Two of these, one at each side, join the squeegee arm of a floor scrubber to its hinge, so that the arm can lift. Number a year: 600. All sizes are from the hinge axis, which lies crosswise; "behind" is toward the squeegee.

- Hinge pin: 10 mm. It runs through a block 40 wide with bush flanges 1 mm thick on both sides.
- Arm: a stainless plate, 60 wide, whose top is 14 mm below the axis. Its front edge is 22 mm behind it.
- A spring, 38 across, stands on the arm's middle line 51 mm behind the axis.
- The arm lifts by 12°. A fixed plate hangs 22.5 mm above the axis and reaches back to about 11 mm ahead of it at this part's place.
- Load: 1,500 N along the arm on one side, when the squeegee catches.
- Dirty water and detergent, all day.
- Both pin holes must line up.

The arm is stainless, so the cheek is too: 3 mm 304, laser-cut, and welded upright on the arm's top. Its inner face stands 21.2 mm from the middle line. That leaves 0.2 mm to the bush flange and 2.2 mm to the spring.

It reaches from 13 mm ahead of the pin to 101 mm behind it. That gives 79 mm on the arm to weld, and spreads the hinge's pull well past the arm's front edge. The height falls from 28 mm at the pin to 8 mm at the tail.

Beside the 10.1 mm hole, 17.9 x 3 mm of metal remains: 1,500 / 53.7 = 28 MPa. The pin bears on the hole with 50 MPa.

The nose is rounded at 12 mm, so it stays within about 14.3 mm of the axis and passes the fixed plate at every angle. The holes are drawn finished: the laser cuts them at 9.5 mm, and they are reamed in line to 10.1 mm after welding.

The part in build123d (millimetres):

```python
"""Arm cheek. The hinge axis is at y = -114, z = 86, and +y points ahead; x = 0 is the middle of the sheet."""

from build123d import *

SHEET = 3
BEAM_TOP = 66
ARM_PIVOT_Y = -114
ARM_PIVOT_Z = 86
ARM_T = 6


def outline(points, radius=0):
    """A face with straight sides; radius is one number, or one for each corner."""
    radii = radius if isinstance(radius, (list, tuple)) else [radius] * len(points)
    with BuildSketch() as sketch:
        Polygon(*(points if Wire.make_polygon(points).is_closed and area(points) > 0 else points[::-1]), align=None)
        for point, r in zip(points, radii):
            if r:
                fillet(sketch.vertices().sort_by_distance((*point, 0))[0], r)
    return sketch.sketch


def area(points):
    return sum(a[0] * b[1] - b[0] * a[1] for a, b in zip(points, [*points[1:], points[0]])) / 2


def holes(points, d):
    """Round holes for a sketch."""
    return [Face(Wire.make_circle(d / 2, Plane((*p, 0)))) for p in points]


low, front, top = BEAM_TOP + ARM_T, ARM_PIVOT_Y + 13, ARM_PIVOT_Z + 14
with BuildPart() as cheek:
    with BuildSketch(Plane.YZ):
        add(outline([(-215, low), (front, low), (front, top), (-150, top), (-215, low + 8)], [0, 12, 12, 40, 0]))
        add(holes([(ARM_PIVOT_Y, ARM_PIVOT_Z)], 10.1), mode=Mode.SUBTRACT)
    extrude(amount=SHEET / 2, both=True)

result = cheek.part
```
